- Ends the swing of a garden glider's links quietly, metal against metal being too harsh.
- Sits on the free end of a powder-coated round bar, 16 mm in diameter and cut square. At least 20 mm of the bar is free. Datum: the centre of that end.
- Is struck by a metal boss, a cylinder 28 mm across whose axis lies square to the bar's. At the stop, its surface is to be 6 mm from the datum. It arrives up to 11° off the bar's axis.
- The link's flank passes 39 mm to the side of the bar's axis.
- Load: about 1,100 N, when the chair's back is pushed hard at the end of travel.
- Sun, rain and frost; must stay on without glue and be replaceable by hand.
- Four a chair, 80,000 a year.

This is a moulded cap in black EPDM, 90 Shore A, a rubber that stands sunlight and frost. The 6 mm floor fills the space between bar and boss at the stop.

To hold without glue, the skirt is 12 mm deep and its bore is 15 mm, so it stretches by 1 mm over the 16 mm bar. The mouth is countersunk to 17 mm, which lets the cap start on the bar before it has to stretch.

The wall is 3.5 mm, which makes the cap 22 mm across and leaves 28 mm to the passing link. The outer edge of the floor is rounded by 3 mm, so a boss that arrives at a slant doesn't catch a corner. A flat 16 mm across remains. Spread over it, 1,100 N is 5.5 MPa; the round boss will press harder along its middle line, so the cap wants a cyclic test.

The model, in CadQuery:

```python
"""Bumper. A cap whose floor lies under z = 0, on the end of its stub; the skirt is stretched over the stub."""

import cadquery as cq

STUB_D = 16
BUMPER_FLOOR, BUMPER_WALL, BUMPER_SKIRT, BUMPER_TIGHT = 6, 3, 12, 0.5

result = (
    cq.Workplane("XY", origin=(0, 0, -BUMPER_FLOOR))
    .circle(STUB_D / 2 + BUMPER_WALL)
    .extrude(BUMPER_FLOOR + BUMPER_SKIRT)
    .faces("<Z")
    .edges()
    .fillet(BUMPER_WALL)
    .faces(">Z")
    .workplane()
    .cskHole(STUB_D - 2 * BUMPER_TIGHT, STUB_D + 2 * BUMPER_TIGHT, 82, depth=BUMPER_SKIRT)
)
```
